Design the corner panel of a small shuttle's body, from windscreen surround to door, 40 a year. Lengths are from the vehicle's middle, heights from the road. It meets the nose panel 335 out, the doorway or side wall at 482 along, the roof at 1,930 and, under the lamp, the top edge of a screwed-on apron at 652, and ends at 120; seams are 3 wide and, but for the apron's, filled. The half width at the door is about 740 low down and 520 at the roof. It holds two 5 mm panes on 4 mm adhesive, sunk below the surface: one in the corner pillar, 892 to 1,332 along and 1,188 to 1,830 high, and one from the door to 818 along, 1,120 to 1,782 high. A lamp band wraps round the corner at 730 to 822. Below it a wheel centred 1,290 along, its cover of 283 radius centred 309 high, steers by 39° about a kingpin 480 out and rises by 50. Sun, rain and stones reach it.

One skin has to turn the corner, carry two panes and a lamp, and clear a steered wheel. Formed ABS, 4 mm thick and painted, does this in one piece from one form, which suits 40 a year.

The panes need 9 mm with their adhesive. The pillar's recess is 14 deep and the side's 16, so the glass lies 5 and 7 below the surface. Each window opening is about 18 mm smaller all round than its pane, which leaves a ledge to bond to.

Along the arch's slope, up to a height of about 600, the skin sinks by more than 25 mm before its edge, which stiffens the rim there; above that the sink fades out. The arch's edge slopes from 838 along at the bottom to 1,088 at a height of 655.

Windows, lamp slot and arch are all cut in one direction, turned 20° from square to the side. The router so reaches both the flank and the corner in one setting.

The model, in build123d:

```python
"""Quarter panel A."""

import math
from functools import cache
from build123d import *

WATERLINES = [
    (0, 1700, 555, 1605, 140, 594, 682, 762, 780),
    (660, 1700, 555, 1605, 140, 594, 682, 762, 780),
    (845, 1700, 555, 1605, 140, 594, 682, 762, 780),
    (925, 1682, 490, 1600, 110, 565, 678, 760, 778),
    (1020, 1643, 412, 1586, 75, 522, 670, 754, 772),
    (1200, 1570, 402, 1518, 70, 520, 656, 736, 754),
    (1500, 1438, 388, 1390, 70, 500, 616, 686, 704),
    (1780, 1290, 368, 1248, 70, 464, 556, 612, 628),
    (1930, 1200, 350, 1162, 70, 430, 508, 554, 568),
    (2020, 1105, 308, 1072, 70, 380, 445, 485, 496),
    (2070, 900, 225, 872, 62, 278, 326, 355, 364),
    (2094, 520, 115, 504, 36, 143, 168, 183, 188),
    (2100, 130, 28, 126, 9, 35, 41, 45, 46),
]
SKIN = 4
SKIRT_Z, APRON_Z, EAVE_Z = 120, 655, 1930  # lower edge, apron seam, roof seam
NOSE_HALF = 335  # seam between nose and quarter panels
SEAM = 3  # between two panels, which are trimmed within 1; the bonded seams are filled flush
DOOR_HALF = 482
SIDE_RECESS = [(-735, 272, 70), (-955, 880, 400), (-890, 1400, 900), (-665, 1916, 60)]
SIDE_DEPTH, BAND_DEPTH = 16, 7
OGEE_ANGLE = 9  # at which a recess leaves the surface
BANDS = [[(-755, 752, 34), (-835, 878, 34)], [(-645, 398, 34), (-700, 524, 34)]]
PILLAR_RECESS, PILLAR_DEPTH = [(-1020, 1098, 55), (-1440, 1098, 55), (-1048, 1912, 52), (-785, 1912, 70)], 14
PILLAR_PANE = [(-1092, 1188, 40), (-1332, 1188, 55), (-1022, 1830, 22), (-892, 1830, 70)]
WINDOW_BAND = [(-818, 1120, 50), (-765, 1440, 900), (-607, 1782, 24)]
LAMP_Z, LAMP_TIP, LAMP_END = (730, 822), 358, (-1070, -1165)
ARCH = [(-838, SKIRT_Z), (-1088, APRON_Z)]  # the arch's sloping edge
ARCH_RETURN = 36
GLASS_LAP = 18
ROOF_Z = WATERLINES[-1][0]
TRIM_ANGLE = 20  # a quarter panel's openings are cut this far round from square
SLANT = Plane.YZ.rotated((0, 0, -TRIM_ANGLE))
QUARTER_BOX = (NOSE_HALF + SEAM, 800, -1700, -DOOR_HALF, SKIRT_Z, EAVE_Z - SEAM)


def outline(corners):
    """A face through corners (a, b) or (a, b, radius)."""
    with BuildSketch() as sketch:
        with BuildLine():
            Polyline([c[:2] for c in corners], close=True)
        make_face()
        for a, b, radius in (c for c in corners if len(c) > 2):
            fillet(sketch.vertices().sort_by_distance((a, b, 0))[0], radius)
    face = sketch.face()
    return face if face.normal_at().Z > 0 else -face


def both(corners):
    """Half an outline, completed by its mirror image."""
    return [*corners, *((-c[0], *c[1:]) for c in reversed(corners))]


def grown(face, by):
    return Face(face.outer_wire().offset_2d(by))


def block(x0, x1, y0, y1, z0, z1):
    return Solid.make_box(abs(x1 - x0), abs(y1 - y0), abs(z1 - z0), Plane((min(x0, x1), min(y0, y1), min(z0, z1))))


@cache
def waterline(z):
    """Control points all round the body at height z, from the middle of the nose by way of the door."""
    last = len(WATERLINES) - 2
    k = min(max(sum(row[0] <= z for row in WATERLINES) - 1, 0), last)
    low, high = WATERLINES[k], WATERLINES[k + 1]
    rise = high[0] - low[0]
    t = (z - low[0]) / rise

    def slope(row, column):
        p, q = ((WATERLINES[i + 1][column] - WATERLINES[i][column]) / (WATERLINES[i + 1][0] - WATERLINES[i][0]) for i in (max(row - 1, 0), min(row, last)))
        return rise * 2 * p * q / (p + q) if p * q > 0 else 0

    nose, x, y, blend, *widths = ((1 - t) ** 2 * ((1 + 2 * t) * low[c] + t * slope(k, c)) + t * t * ((3 - 2 * t) * high[c] + (t - 1) * slope(k + 1, c)) for c in range(1, 9))
    front = [(a, nose - (nose - y) * (a / x) ** 2) for a in (0, 0.42 * x, x - blend, x)]
    quarter = [*front, (x + (widths[0] - x) * 4 * blend / y, y - blend), *((w, y * (3 - i) / 4) for i, w in enumerate(widths))]
    half = [(a, -b) for a, b in quarter] + quarter[-2:0:-1]
    return half + [(-a, -b) for a, b in half]


def hull(u, z):
    """A point of the body's surface. u runs round it: 0 at the nose, 8 at the door, 32 at the nose again."""
    k, t = math.floor(u), u % 1
    weights = ((1 - t) ** 3, 3 * t ** 3 - 6 * t * t + 4, -3 * t ** 3 + 3 * t * t + 3 * t + 1, t ** 3)
    return Vector(*(sum(w * waterline(z)[(k + i - 1) % 32][c] for i, w in enumerate(weights)) / 6 for c in (0, 1)), z)


def outward(u, z):
    return (hull(u + 0.01, z) - hull(u - 0.01, z)).cross(hull(u, z + 0.2) - hull(u, z - 0.2)).normalized()


def under(u, z, depth):
    return hull(u, z) - outward(u, z) * depth


def station(a, z, on_nose=False, depth=0):
    """The u at which the side reaches y = a, or the nose x = a."""
    low, high = (-3.5, 3.5) if on_nose else (1, 15)
    for _ in range(24):
        u = (low + high) / 2
        point = under(u, z, depth) if depth else hull(u, z)
        low, high = (u, high) if (point.X if on_nose else point.Y) < a else (low, u)
    return u


def levels(z0, z1):
    """Heights of the lofted sections; on the roof they close up toward the crown."""
    if z1 == ROOF_Z:
        return [z1 - (z1 - z0) * (0.97 * (k / 40) ** 2.6 + 0.03 * k / 40) for k in range(40, -1, -1)]
    count = max(36, round((z1 - z0) / 28))
    return [z0 + (z1 - z0) * k / count for k in range(count + 1)]


def hull_solid(u0, u1, z0, z1, depth, back=None):
    """The body, less depth all over, between two stations and two heights. back: the plane that closes a part of the girth."""
    sections, heights = [], levels(z0, z1)
    for z in heights:
        points = [under(k / 2, z, depth) for k in range(round(2 * u0), round(2 * u1) + bool(back))]
        if z in (heights[0], heights[-1]):
            points = [Vector(p.X, p.Y, points[0].Z) for p in points]
        edges = [Edge.make_spline(points, periodic=not back, parameters=list(range(len(points) + (not back))))]
        if back:
            corners = [points[-1], points[-1].project_to_plane(back), points[0].project_to_plane(back), points[0]]
            edges += [Edge.make_line(a, b) for a, b in zip(corners, corners[1:])]
        sections.append(Wire(edges))
    return Solid.make_loft(sections)


def contours(face, width, on_nose, bowed):
    """Gives a function for the loop that lies so far within an outline on the body, and so deep. bowed: over that width it follows the curve of the body."""
    runs = []
    for edge in face.outer_wire().order_edges():
        runs.append([])
        count = 4 + int(edge.length / 70)
        for k in range(count + 1):
            at, way = edge.position_at(k / count), edge.tangent_at(k / count)
            here, ahead, behind, inside = (hull(station(p.X, p.Y, on_nose), p.Y) for p in (at, at + way, at - way, at + (face.center() - at).normalized()))
            normal = outward(station(at.X, at.Y, on_nose), at.Y)
            across = normal.cross(ahead - behind).normalized()
            across *= math.copysign(1, across.dot(inside - here))
            foot = here + across * width
            runs[-1].append((here, across, normal, (foot - hull(station(foot.X if on_nose else foot.Y, foot.Z, on_nose), foot.Z)).dot(normal) * bowed))
    runs = [[*a[:-1], b[0]] for a, b in zip(runs, runs[1:] + runs[:1])]

    def loop(inset, down, plane=None):
        spots = [[here + across * inset - normal * (down + sag * (inset / width) ** 2) for here, across, normal, sag in run] for run in runs]
        return Wire([Edge.make_spline([p.project_to_plane(plane) if plane else p for p in points], parameters=list(range(len(points)))) for points in spots])

    return loop


def walls_through(loops):
    return [face for shell in (Shell.make_loft(loops[:2], True), Shell.make_loft(loops[1:-1]), Shell.make_loft(loops[-2:], True)) for face in shell.faces()]


def recess(face, depth, width, wall, floor, top=0, on_nose=False, bowed=False):
    """What a recess takes from the body. It starts at the outline, top under the surface, and sinks to its depth in an ogee of that width.
    wall gives the same for the inside of the skin; floor: the stations and heights between which it lies."""
    back, lead = Plane.XZ if on_nose else Plane.YZ, width * math.tan(math.radians(OGEE_ANGLE))
    loop, ogee = contours(face, width, on_nose, bowed), []
    for t in ((k * (width + 12) / 8 - 6) / width for k in range(9)):
        lean = math.atan2(lead + (depth - lead) * (1 - math.cos(math.tau * t)), width)
        ogee.append((width * t - wall * math.sin(lean), top + lead * t + (depth - lead) * (t - math.sin(math.tau * t) / math.tau) + wall * math.cos(lean)))
    loops = [loop(*ogee[0], back.offset(1800)), *(loop(*step) for step in ogee), loop(*ogee[-1], back.offset(100))]
    plug = Solid(Shell([Face(loops[0]), Face(loops[-1]), *walls_through(loops)]))
    return plug.cut(hull_solid(*floor, top + depth + wall, back))


@cache
def side_form(wall):
    """The side of the body as a solid, from the nose seam to behind the door; with wall, what the skin is drawn over."""
    with BuildPart() as form:
        add(hull_solid(1, 10, 0, 2010, wall, Plane.YZ))
        add(recess(outline(PILLAR_RECESS), PILLAR_DEPTH, 40, wall, (2.5, 6.5, 1040, 1990), bowed=True), mode=Mode.SUBTRACT)
        add(recess(outline(both(SIDE_RECESS)), SIDE_DEPTH, 46, wall, (5, 11, 150, 1990), bowed=True), mode=Mode.SUBTRACT)
        for band in BANDS:
            add(recess(outline(both(band)), BAND_DEPTH, 24, wall, (5.5, 10.5, 280, 930), top=SIDE_DEPTH), mode=Mode.SUBTRACT)
        bevel = [(arch_y(15) + 48, 15, 75), (-1300, 15, 75), (-1300, APRON_Z - 6, 75), (arch_y(APRON_Z - 6) + 48, APRON_Z - 6, 75)]
        add(recess(outline(bevel), ARCH_RETURN, 64, wall, (3.5, 7, -10, 700)), mode=Mode.SUBTRACT)
    return form.part


def arch_y(z):
    (y0, z0), (y1, z1) = ARCH
    return y0 + (y1 - y0) * (z - z0) / (z1 - z0)


def skin(form, bounds):
    """The formed sheet within bounds."""
    with BuildPart() as sheet:
        add(form(0))
        add(block(*bounds), mode=Mode.INTERSECT)
        add(form(SKIN), mode=Mode.SUBTRACT)
    return sheet.part


def opening(pane, lap=GLASS_LAP):
    """The window behind a pane, with corners that a router can cut."""
    return grown(grown(pane, -lap - 10), 10)


def slanted(corners, depth=0, on_nose=False):
    """Corners on the body, as seen along the direction in which a quarter panel is trimmed."""
    return [(SLANT.to_local_coords(under(station(a, z, on_nose), z, depth)).X, z, *rest) for a, z, *rest in corners]


def through_slant(face):
    return Solid.extrude(SLANT.offset(400) * face, SLANT.z_dir * 800)


def lamp_slot():
    return outline([*slanted([(LAMP_END[0], LAMP_Z[0], 16), (LAMP_END[1], LAMP_Z[1], 40)]), *slanted([(LAMP_TIP, z, 18) for z in LAMP_Z[::-1]], on_nose=True)])


def quarter_openings():
    (low_y, low, _), bow, (top_y, top, _) = WINDOW_BAND
    light = outline(slanted([(-DOOR_HALF, low), (low_y, low), bow[:2], (top_y, top), (-DOOR_HALF, top)], SIDE_DEPTH))
    pillar = outline(slanted([(y, z, max(r, 32)) for y, z, r in PILLAR_PANE], PILLAR_DEPTH))
    arch = outline([*slanted([(arch_y(60), 60), (*ARCH[1], 12)], ARCH_RETURN - 10), (-1600, APRON_Z), (-1600, 60)])
    return {"quarter light": opening(light), "pillar window": opening(pillar), "lamp slot": lamp_slot(), "wheel arch": arch}


@cache
def make_quarter_panel_a():
    """Front left and rear right: corner pillar, shoulder, wheel arch and the side up to the door."""
    with BuildPart() as panel:
        add(skin(side_form, QUARTER_BOX))
        add([through_slant(face) for face in quarter_openings().values()], mode=Mode.SUBTRACT)
    return panel.part


result = make_quarter_panel_a()
```
